This cover closes the right side of a robot's forearm, over a belt drive. The datum is the wrist's bending axis on the forearm's flat side face: x forward, z up, heights outward from the face.

- The face's outline runs round circles (x, z, radius): (−153, −33, 7), (−105, −338, hollow 300), (0, 0, 45), (−150, 38, 7), (−145, 1, 33).
- M3 threads at (−172.4, 3), (−42, 39.5), (12.8, 37.4), (37.7, 11.9), (16.9, −35.7), (−37.1, −36.8).
- Driven pulley at the datum, 8.8 mm high. A mirrored cover serves the left side, so allow for its pulley: 40 mm across with the belt.
- Motor pulley, 35 mm across and 9.4 mm high, at x −95; on the left at −140.
- Two M3 threads for accessories near the upper edge.
- At most 20 mm high; IP67, hosing, knocks.
- 450 a year.

The cover is a shallow dome with a curved rim. At 450 a year a sand casting in A356 gives that shape with a cheap pattern and takes a knock better than sheet. The wall is 3.2 mm, and the crown's slopes serve as draft.

The dome is 14 mm high, which would leave only 1.4 mm over the motor pulleys, too little for a cast inner face. A swell raises that region to 16.5 mm and gives 3.9 mm. Over the wrist axis I mill a room 46 mm across to a height of 11 mm, which clears the driven pulley by 2.2 mm.

The rim is milled to stand 1.3 mm off the forearm, as room for a 2 mm sponge gasket. Lands of 5.5 mm round the six screws touch metal and set the squeeze. Each screw sits in a 6 mm notch that is open to the rim, so water drains off. Two M3 threads on flats near the upper edge take accessories. A shallow dimple lies between the runs of the belt.

The model, in build123d:

```python
"""Right forearm cover.

The origin lies in the forearm's middle plane, 280 mm behind the wrist's bending axis, with x forward and z up.
Outward is -y: the forearm's side face is at y = -47.
A level is a distance from y = 0 along the way that a face looks, so faces that look inward have negative ones.
"""

import math
from collections import namedtuple
from functools import cache
from build123d import *

J2_HEIGHT = 340
FOREARM = 280
FRONT = (1, 0, 0)
LEFT = (0, 1, 0)
RIGHT = (0, -1, 0)
ORIGIN = (0, 0, 0)
COVER_WALL = 3.8
STOCK = 2
DRAFT = 1.5
CORE_PRINT = 20
PRINT_INSET = 14
LEAD_IN = 0.5
SQUEEZED = 1.3
LANDS = {3: 5.5, 4: 6.5}  # metal left standing round each screw takes the preload, sets the squeeze and locates the gasket
PITCH = {2: 0.4, 3: 0.5, 4: 0.7, 5: 0.8, 8: 1.25}
CLEARANCE = {2: 2.4, 3: 3.4, 4: 4.5, 5: 5.5, 8: 9}
THREAD_DEPTH = {3: 6, 4: 7.5, 5: 9}
CAP_HEAD = {2: (3.8, 1.5), 3: (5.5, 2.5), 4: (7, 3), 5: (8.5, 4), 8: (13, 6)}  # ISO 4762: head and key
DRILL_POINT = 140
REAMER_STOP = 0.5
CROWN = ((0.04, 0.33, 15), (0.17, 0.62, 40), (0.42, 0.84, 65), (0.72, 0.95, 78), (1, 1, 90))
TURRET = ((-62, 196, 28), (23, 175, 7), (110, 255, -80), (0, J2_HEIGHT, 56), (-104, 305, -50), (-68, 240, 22))
SHOULDER_FLAT = ((-60, 201, 7), (-14, 226, 6), (97, 226, -100), (0, 336, 38), (-112, 318, -66), (-53, 254, 14))
TURRET_SIDE = 75
COVER_SIDE, COVER_SEAT, RIM_INSET, NOTCH = 94.5, 7.8, 5.5, {3: 6, 4: 8}
SHOULDER_SCREWS = ((26, 383), (45, 312), (25, 249), (25, 176), (-41, 173), (-85, 217), (-51, 292), (-46, 361))
SHOULDER_SPARES, SPARE_PAD = ((-58, 264), (-33, 264)), 95.5
FORE = ((127, -33, 7), (175, -338, -300), (FOREARM, 0, 45), (130, 38, 7), (135, 1, 33))
FORE_SIDE = 47
FORE_COVER_SIDE, FORE_COVER_WALL, FORE_COVER_SEAT, FORE_FLAT = 61, 3.2, 5.3, 9
PULLEY_ROOM, PULLEY_ROOF = 46, 58  # it is milled in each cover, and clears the driven pulley by 2
SWELL = ((131, -27, 7), (175, -338, -306), (279, -31, 5), (152, -116, 156), (133, 33, 7), (137, 1, 29))
SWELL_ROWS = ((55, 0, 10), (59.5, 1.2, 35), (62.3, 4.5, 68), (63.5, 10, 90))  # -y, inset and slope
FORE_SCREWS = ((107, 3), (238, 40), (293, 38), (318, 12), (297, -36), (243, -36))
FORE_SPARES = ((209, 40), (227, 40))
DIMPLE_AT, DIMPLE_DIAMETER, DIMPLE_FLOOR = (231, 1), 15, 57.5  # its back stays 2 mm clear of the belt's teeth
Bore = namedtuple("Bore", "name spots way top steps fits", defaults=((),))  # steps: (diameter, level of its floor); fits: the H7 diameters
Holes = namedtuple("Holes", "name spots way d top bottom kind pitch", defaults=("drill", 0))  # kind: drill, ream or tap


def at_x(x):
    return Plane.YZ.offset(x)


def at_y(y):
    return Plane.XZ.offset(-y)


def on_y(spots):
    return [(u, 0, v) for u, v in spots]


def facing(spot, way, level):
    """The plane at that level which looks along way, with its origin on the line through spot."""
    spot, way = Vector(spot), Vector(way)
    return Plane(spot + way * (level - spot.dot(way)), x_dir=LEFT if abs(way.X) > 0.9 else FRONT, z_dir=way)


def opposite(way):
    return tuple(-v for v in way)


def polar(radius, angle, centre=(0, 0)):
    return centre[0] + radius * math.cos(math.radians(angle)), centre[1] + radius * math.sin(math.radians(angle))


def bearings_of(circles):
    """For each circle, the bearing of the outward normal where the outline arrives, and the angle that it turns there."""
    leave = [math.degrees(math.atan2(b[1] - a[1], b[0] - a[0]) - math.acos((a[2] - b[2]) / math.dist(a[:2], b[:2]))) for a, b in zip(circles, (*circles[1:], circles[0]))]
    return [(leave[k - 1], (leave[k] - leave[k - 1]) % 360 - 360 * (circle[2] < 0)) for k, circle in enumerate(circles)]


def shrunk(circles, inset, least=2):
    """The outline moved inward; corners keep a radius of least."""
    moved = []
    for (u, v, r), (arrive, turn) in zip(circles, bearings_of(circles)):
        radius = math.copysign(max(least, (r - inset) * math.copysign(1, r)), r)
        shift = (r - inset - radius) / math.cos(math.radians(turn / 2)) if radius != r - inset else 0
        moved.append((*polar(shift, arrive + turn / 2, (u, v)), radius))
    return tuple(moved)


def blended(first, second, share):
    return tuple(tuple(p + (q - p) * share for p, q in zip(a, b)) for a, b in zip(first, second))


def outline(plane, circles, inset=0):
    """The face that the outline bounds."""
    circles = shrunk(circles, inset) if inset else circles
    arcs = [[polar(r, arrive + turn * share, (u, v)) for share in (0, 0.5, 1)] for (u, v, r), (arrive, turn) in zip(circles, bearings_of(circles))]
    edges = []
    for arc, following in zip(arcs, (*arcs[1:], arcs[0])):
        edges += [Edge.make_three_point_arc(*arc), Edge.make_line(arc[2], following[0])]
    return plane * Face(Wire(edges))


def along_rim(circles, inset, spots):
    """The spots, each moved onto the line that runs inset inside the outline."""
    rim = outline(Plane.XY, circles, inset).outer_wire()
    return [(round(p.X, 1), round(p.Y, 1)) for p in (rim.closest_points(Vertex(u, v, 0))[0] for u, v in spots)]


def dome(plane_at, rim, flat, foot, top, wall=0, crown=CROWN):
    """Sections of a cover from below its rim at foot to its flat at top; with wall, those of the room inside."""
    way = math.copysign(1, top - foot)
    sections = [outline(plane_at(foot - way * (STOCK + bool(wall))), rim, wall - 0.1)]
    for share, height, slope in crown:
        sections.append(outline(plane_at(foot + (top - foot) * height - way * polar(wall, slope)[1]), blended(rim, flat, share), wall * (1 - slope / 600)))
    return sections


def half_section(points):
    """A face for revolving about z, from (radius, z) points."""
    return Face(Wire.make_polygon([(r, 0, z) for r, z in points]))


def rounds(spots, way, points):
    """One body of revolution on each spot; points are (radius, level)."""
    body = Solid.revolve(half_section(points), 360, Axis.Z)
    return [body.moved(facing(spot, way, 0).location) for spot in spots]


def plain_holes(spots, way, diameter, top, bottom):
    return rounds(spots, way, [(0, top), (diameter / 2, top), (diameter / 2, bottom), (0, bottom)])


def bosses(spots, way, diameter, root, top):
    """Round bosses that are diameter across at level top, and widen by the draft toward level root."""
    spread = (top - root) * math.tan(math.radians(DRAFT))
    return rounds(spots, way, [(0, root), (diameter / 2 + spread, root), (diameter / 2, top), (0, top)])


def tapped(name, spots, way, size, top, depth=None, pitch=None):
    return Holes(name, spots, way, size, top, top - (depth or THREAD_DEPTH[size]), "tap", pitch or PITCH[size])


def cleared(name, spots, way, size, top, bottom):
    """Clearance holes through to level bottom."""
    return Holes(name, spots, way, CLEARANCE[size], top, bottom - 0.5)


def pilot_drill(holes):
    """The diameter of the drill, and the level that its full diameter reaches."""
    if holes.kind == "tap":
        return round(holes.d - holes.pitch + 0.01, 1), holes.bottom - 2 * holes.pitch
    return (round(holes.d - 0.2, 1), holes.bottom - REAMER_STOP) if holes.kind == "ream" else (holes.d, holes.bottom)


def point_length(diameter):
    return diameter / 2 / math.tan(math.radians(DRILL_POINT / 2))


def cutter(feature):
    """What a bore or a set of holes takes away."""
    if isinstance(feature, Bore):
        points, mouth = [(0, feature.top + STOCK + 1)], feature.top
        for d, floor in feature.steps:
            lead = LEAD_IN * (d in feature.fits)
            points.append((d / 2 + lead, points[-1][1]))
            if lead:
                points += [(d / 2 + lead, mouth)] * (points[-1][1] > mouth) + [(d / 2, mouth - lead)]
            points.append((d / 2, floor))
            mouth = floor
        return rounds(feature.spots, feature.way, [*points, (0, mouth)])
    drill, end = pilot_drill(feature)
    points = [(0, feature.top + 0.5), (feature.d / 2, feature.top + 0.5), (feature.d / 2, feature.bottom)]
    if drill != feature.d:
        points += [(drill / 2, feature.bottom), (drill / 2, end)]
    return rounds(feature.spots, feature.way, [*points, (0, end - point_length(drill))])


def machine(*features):
    """Cuts bores and holes into the part being built."""
    for feature in features:
        add(cutter(feature), mode=Mode.SUBTRACT)


def face_off(way, level):
    """Takes the stock off the part being built, down to that level."""
    split(bisect_by=facing(ORIGIN, way, level), keep=Keep.BOTTOM)


def flared(plane_at, circles, root, top):
    """Two sections of a pad or core print that has that outline at top and widens by the draft toward root."""
    return [outline(plane_at(root), circles, -abs(top - root) * math.tan(math.radians(DRAFT))), outline(plane_at(top), circles)]


def side_of(way):
    """The planes across y on that side, by their half width."""
    return lambda level: at_y(way[1] * level)


def spot_faces(name, spots, way, diameter, level, top=None):
    return Bore(name, spots, way, level if top is None else top, ((diameter, level),))


SHOULDER_RIM = on_y(along_rim(TURRET, RIM_INSET, SHOULDER_SCREWS))
FORE_RIM = on_y(along_rim(FORE, RIM_INSET, FORE_SCREWS))
J5_AXIS = (FOREARM, 0, 0)
Cover = namedtuple("Cover", "way rim flat foot top wall spots size seat spares crown", defaults=((), CROWN))
SHOULDER_COVER = Cover(RIGHT, TURRET, SHOULDER_FLAT, TURRET_SIDE, COVER_SIDE, COVER_WALL, tuple(SHOULDER_RIM), 4, COVER_SEAT)
FOREARM_COVER = Cover(RIGHT, FORE, shrunk(FORE, FORE_FLAT), FORE_SIDE, FORE_COVER_SIDE, FORE_COVER_WALL, tuple(FORE_RIM), 3, FORE_COVER_SEAT, tuple(on_y(along_rim(FORE, RIM_INSET, FORE_SPARES))))


def cover_planes(cover):
    return side_of(RIGHT) if cover.way == RIGHT else lambda level: at_x(-level)


def notches(cover):
    """Each screw sits in a notch that is open to the rim: (a point outside, the screw's spot)."""
    rim = outline(cover_planes(cover)(0), cover.rim).outer_wire()
    return [(spot + (rim.closest_points(Vertex(*spot))[0] - spot).normalized() * 2.2 * RIM_INSET, spot) for spot in map(Vector, cover.spots)]


def pulley_room(way):
    return Bore("room for the driven pulley", [J5_AXIS], opposite(way), STOCK - PULLEY_ROOF, ((PULLEY_ROOM, -PULLEY_ROOF),))


def cover_work(cover, way):
    work = [cleared("screws", cover.spots, way, cover.size, cover.foot + cover.seat, cover.foot)]
    if cover.spares:
        land = cover.foot + (cover.top - cover.foot) * 0.7
        work += [spot_faces("seats for accessories", cover.spares, way, NOTCH[cover.size] + 2, land, cover.top), tapped("accessory screws", cover.spares, way, cover.size, land, cover.size + 2)]
    if cover == SHOULDER_COVER:
        work += [spot_faces("pads for accessories", on_y(SHOULDER_SPARES), way, 14, SPARE_PAD), tapped("accessory screws", on_y(SHOULDER_SPARES), way, 4, SPARE_PAD, 5.1)]
    return work


@cache
def cover_skin(cover):
    planes = cover_planes(cover)
    with BuildPart() as skin:
        loft(dome(planes, cover.rim, cover.flat, cover.foot, cover.top, crown=cover.crown))
        if cover == FOREARM_COVER:
            loft([outline(planes(y), SWELL, inset) for y, inset, _ in SWELL_ROWS])
            dimple = [(0, DIMPLE_FLOOR), (DIMPLE_DIAMETER / 2 - 2, DIMPLE_FLOOR), (DIMPLE_DIAMETER / 2 - 0.5, DIMPLE_FLOOR + 1.5), (DIMPLE_DIAMETER / 2 + 1, cover.top + 5), (0, cover.top + 5)]
            add(rounds(on_y([DIMPLE_AT]), RIGHT, dimple), mode=Mode.SUBTRACT)
        if cover == SHOULDER_COVER:
            add(bosses(on_y(SHOULDER_SPARES), RIGHT, 11, cover.top - 2, SPARE_PAD + 1))
    return skin.part


@cache
def cover_core(cover):
    planes, inward, rim = cover_planes(cover), opposite(cover.way), cover.foot - STOCK
    with BuildPart() as core:
        loft(dome(planes, cover.rim, cover.flat, cover.foot, cover.top, cover.wall, cover.crown))
        if cover == FOREARM_COVER:
            loft([outline(planes(y - polar(cover.wall, slope)[1]), SWELL, inset + cover.wall) for y, inset, slope in SWELL_ROWS])
            back = [(0, DIMPLE_FLOOR - cover.wall), (DIMPLE_DIAMETER / 2 - 1, DIMPLE_FLOOR - cover.wall), (DIMPLE_DIAMETER / 2 + 2.5, DIMPLE_FLOOR + 0.5), (DIMPLE_DIAMETER / 2 + 4, cover.top + 5), (0, cover.top + 5)]
            add(rounds(on_y([DIMPLE_AT]), RIGHT, back), mode=Mode.SUBTRACT)
            add(bosses([J5_AXIS], inward, PULLEY_ROOM - 2, -cover.top - 5, STOCK - PULLEY_ROOF), mode=Mode.SUBTRACT)
        if cover == SHOULDER_COVER:
            add(bosses(on_y(SHOULDER_SPARES), inward, 10, -cover.top, 8.2 - SPARE_PAD), mode=Mode.SUBTRACT)
        bridges = [tuple((Vector(a) + Vector(b)) / 2) for a in cover.spots for b in cover.spares if math.dist(a, b) < PRINT_INSET]
        add(bosses([*cover.spots, *cover.spares, *bridges], inward, CAP_HEAD[cover.size][0] + 4.5, -cover.top, 2 - rim), mode=Mode.SUBTRACT)
        loft(flared(planes, shrunk(cover.rim, PRINT_INSET), rim, rim - CORE_PRINT), ruled=True)
    return core.part


@cache
def make_cover(cover, way):
    with BuildPart() as shell:
        if way == cover.way:
            add(cover_skin(cover))
            add(cover_core(cover), mode=Mode.SUBTRACT)
            face_off(opposite(way), -cover.foot - SQUEEZED)
            add(plain_holes(cover.spots, way, LANDS[cover.size], cover.foot + SQUEEZED, cover.foot))
            for outside, spot in notches(cover):
                with BuildSketch(Plane(facing(spot, way, cover.foot + cover.seat).origin, x_dir=outside - spot, z_dir=way)):
                    SlotCenterPoint((RIM_INSET, 0), (0, 0), NOTCH[cover.size])
                extrude(amount=cover.top - cover.foot, mode=Mode.SUBTRACT)
            machine(*cover_work(cover, way), *[pulley_room(way)] * (cover == FOREARM_COVER))
        else:
            mirror(make_cover(cover, cover.way), about=Plane.XZ)
    return shell.part


result = make_cover(FOREARM_COVER, RIGHT)
```
